This mast holds a toy's tilting solar panel above its roof, and a child pushes it in by hand. The datum is the level seat on the roof. A socket 14.6 mm wide and 7 mm deep fore and aft at its lower end, and 0.2 mm larger each way at the seat, goes 9 mm down from it, open below, with 1.1 mm walls; behind the socket a gate mark up to 0.5 mm high and under 3 mm wide lies on the seat. The panel turns about a cross axis 23.5 mm above the seat, centred over the socket. Its spring clip is 13.7 mm wide, 12 mm across outside, and made to grip a 10 mm barrel. Its mouth spans 136 degrees and faces straight down when the panel is tilted 30 degrees. The back of the panel's board passes 8.2 mm from that axis and must stop at level and at 60 degrees, with the panel's face tipped forward. Allow for a 10 N knock fore or aft at the axis. Output is 20,000 a year, used in sunlight and indoors.

Barrel, stops, stem and snap hooks make one ABS moulding, parted through the middle of the stem.

The barrel is 10 mm across and cored to a wall of about 1.3 mm, so it cools round and keeps an even grip. Flanges 14 mm apart locate the clip. Each has two shoulders, which meet the board's back at 0 and 60 degrees.

A 1.6 mm stem alone would bend fore and aft. Two cross ribs, 1.6 mm thick and 6.9 mm deep, take the knock: 10 N × 23.5 mm over a section modulus of 25 mm³ is about 9 MPa. They taper in toward the barrel to leave the clip room to turn, and run down into the socket with 0.05 mm on each side at its lower end and 0.15 mm at the seat, so the hooks carry no bending.

Two hooks lap the socket's lower end by 0.5 mm. A foot plate spreads the load on the seat, with a 0.6 mm groove over the gate mark.

The model, in CadQuery:

```python
"""Post. The barrel's axis is X; Y is up, and the mould parts at Z = 0. The roof's seat is at Y = -23.5, and +Z points forward.
PANEL_AT and SOCKET_TOP are places on the whole toy, where Z is the height above the floor."""

from math import cos, radians, sin, tan
import cadquery as cq

DRAFT = 0.6  # on the ribs, flanges, foot plate and bore; the hooks have none
BARB, LATCH_GAP = 0.5, 0.2  # of the snaps
SOCKET_TOP, SOCKET_DEPTH, SOCKET_L, SOCKET_W, SOCKET_RIM = 95, 9, 14.6, 7, 2.6
WALL = 1.1
PANEL_AT, PANEL_TILT = (0, 35.6, 127.6), 48  # the middle of its face
BOARD_T = 1.0
TILT_RANGE = (0, 60)
PIVOT_BEHIND, PIVOT_BELOW = 9.2, 4
BARREL_D, BARREL_L, BARREL_WALL, STOP_REACH = 10, 14, 1.3, 9
STEM_T, STEM_RIB_X, POST_HOOK_W = 1.6, 4, 5.8
GATE_GROOVE_W, GATE_GROOVE_DEPTH = 3.2, 0.6  # under the post's foot, over the vestige of the shell's gate
JAW_T = 1.2
PANEL = cq.Location(PANEL_AT, (PANEL_TILT, 0, 0))
PIVOT = (PANEL * cq.Location((0, -PIVOT_BELOW, -PIVOT_BEHIND))).toTuple()[0]


def slope(angle):
    return tan(radians(angle))


def polar(radius, angle):
    return radius * cos(radians(angle)), radius * sin(radians(angle))


def rib(xs, ys, root, tip, draft=DRAFT):
    """An upright block that spans xs and ys at the height tip, and thickens toward root."""
    grow = 2 * abs(tip - root) * slope(draft)
    width, length = xs[1] - xs[0], ys[1] - ys[0]
    return (
        cq.Workplane("XY", origin=(sum(xs) / 2, sum(ys) / 2, root))
        .rect(width + grow, length + grow)
        .workplane(offset=tip - root)
        .rect(width, length)
        .loft(ruled=True)
    )


def about(middle, width):
    return middle - width / 2, middle + width / 2


def parted(xs, ys, depth):
    """A rectangle drawn both ways from the parting plane, with draft."""
    width, length = xs[1] - xs[0], ys[1] - ys[0]
    less = 2 * depth * slope(DRAFT)
    return (
        cq.Workplane("XY", origin=(sum(xs) / 2, sum(ys) / 2, 0))
        .rect(width, length)
        .workplane(offset=depth)
        .rect(width - less, length - less)
        .loft(ruled=True)
        .mirror("XY", union=True)
    )


def barrel_bore(out=BARREL_L / 2 + 2):
    r, start = BARREL_D / 2 - BARREL_WALL, -BARREL_L / 2 - 2
    profile = [(start, 0), (start, r - 0.1), (out, r - 0.1 + (out - start) * slope(DRAFT)), (out, 0)]
    return cq.Workplane("XY").polyline(profile).close().revolve(360, (0, 0, 0), (1, 0, 0))


seat, end = SOCKET_TOP - PIVOT[2], BARREL_L / 2
catch, leg = seat - SOCKET_DEPTH - LATCH_GAP, SOCKET_L / 2 - 0.05
deep, down, foot = SOCKET_W / 2 - 0.05, BARREL_D / 2 + JAW_T, seat - SOCKET_DEPTH  # the ribs taper in to clear the jaws, and fit the socket snugly, so the hooks carry no bending
back = PIVOT_BEHIND - BOARD_T - 0.02  # each flange has two shoulders, which the board meets at the ends of the tilt
c, s = polar(1, TILT_RANGE[1])
steep = ((back - 0.05) * c - STOP_REACH * s, (back - 0.05) * s + STOP_REACH * c)
cam = [(back - 0.1, -STOP_REACH), *(polar(back, TILT_RANGE[1] * k / 2) for k in range(3)), steep, (-6.5, 3), (-6.8, 0), (-5, -5)]
hook = [(leg - WALL, seat + 0.5), (leg, seat + 0.5), (leg, catch), (leg + 0.05 + BARB, catch), (leg + 0.05 + BARB, catch - 0.4), (leg - 0.3, catch - 2.6), (leg - WALL, catch - 2.6)]

flange = (
    cq.Workplane("YZ", origin=(end - 1, 0, 0))
    .placeSketch(cq.Sketch().polygon([*cam, cam[0]]).vertices().fillet(0.8))
    .extrude(4)
    .intersect(parted((end, end + 1.5), (-15, 15), 14))
)
stiffener = (
    cq.Workplane("YZ")
    .polyline([(0, 0), (-down, deep), (foot + 1, deep), (foot, deep - 0.5), (foot, 0.5 - deep), (foot + 1, -deep), (-down, -deep)])
    .close()
    .extrude(end)
    .intersect(parted(about(STEM_RIB_X, STEM_T), (-40, 40), 6))
)
stem = [(end - 0.5, 0), (end + 1, seat + 0.5), (STEM_RIB_X, seat + 0.5), (STEM_RIB_X, foot)]
web = (
    cq.Workplane("XY")
    .polyline([*stem, *((-x, y) for x, y in reversed(stem))])
    .close()
    .extrude(STEM_T / 2, both=True)
)
wide = leg + SOCKET_RIM
groove = rib(about(0, GATE_GROOVE_W), (seat - 1, seat + GATE_GROOVE_DEPTH), -deep - SOCKET_RIM - 1, -deep)
snap = cq.Workplane("XY").polyline(hook).close().extrude(POST_HOOK_W / 2, both=True)

post = (
    cq.Workplane("YZ", origin=(-end - 0.5, 0, 0))
    .circle(BARREL_D / 2)
    .extrude(BARREL_L + 1)
    .union(flange)
    .union(flange.mirror("YZ"))
    .union(stiffener)
    .union(stiffener.mirror("YZ"))
    .union(web)
    .union(parted((-wide, wide), (seat, seat + 1.5), deep + SOCKET_RIM))
    .cut(groove)
    .union(snap)
    .union(snap.mirror("YZ"))
    .cut(barrel_bore())
)

result = post
```
